A soft fabric sleeve, 42 mm thick, carries a laser fibre and hoses along a robot arm and lies in open cradles 26 mm wide; this part closes a cradle over it and must grip the sleeve so that it doesn't creep as the arm moves, without crushing the fibre. Taking the sleeve's axis as datum, the cradle ends in two flat ears 1 mm below it, which reach 41 mm to each side and hold M5 threaded inserts at ±33 mm. Each robot has five of them, so 600 a year, and they are opened whenever the sleeve is serviced.

The grip has to be firm but limited, so the cap decides by its own shape how far it can close. It is half a ring of 42 mm bore with a 7 mm wall, 26 mm wide like the cradle, and has an ear on each side for an M5 screw.

One ear has a heel 2 mm thick that stands on the cradle. The other ear stays 2 mm clear of it. The first screw fixes the cap on its heel; the second draws the gap shut and pinches the sleeve, and can close it by 2 mm at most on that side.

I print it in PA12 powder. The nylon bends a little at the crown as the gap closes, has no sharp metal edge to chafe the fabric, and needs no tool for 600 a year. The ears are 8 mm high with plain 5.5 mm holes, as the threads are in the cradle.

The part in OpenSCAD (millimetres):

```openscad
// Clamp cap.

$fn = 192;

eps = 0.01;

CLEAR = 5.5;  // M5

SLEEVE_D = 42;

// one screw holds the cap on its heel; the other draws the slit shut, and pinches the sleeve
CLAMP_WIDTH = 26;
CLAMP_EAR = 9;
CLAMP_SLIT = 2;
CLAMP_SCREWS = [-33, 33];

module rounded_rectangle(w, h, r) {
    offset(r = r)
        square([w - 2 * r, h - 2 * r], center = true);
}

// Half a ring with two ears.
module clamp_half() {
    intersection() {
        difference() {
            union() {
                circle(d = SLEEVE_D + 14);
                rounded_rectangle(SLEEVE_D + 40, 2 * CLAMP_EAR, 3);
            }
            circle(d = SLEEVE_D);
        }
        translate([-1.5 * SLEEVE_D, CLAMP_SLIT / 2])
            square([3 * SLEEVE_D, SLEEVE_D]);
    }
}

difference() {
    rotate([90, 0, 0])
        linear_extrude(height = CLAMP_WIDTH, center = true) {
            clamp_half();
            // the heel
            translate([CLAMP_SCREWS[0] - 8, -CLAMP_SLIT / 2])
                square([16, CLAMP_SLIT + eps]);
        }

    for (x = CLAMP_SCREWS)
        translate([x, 0, -CLAMP_SLIT])
            cylinder(d = CLEAR, h = CLAMP_EAR + CLAMP_SLIT + eps);
}
```
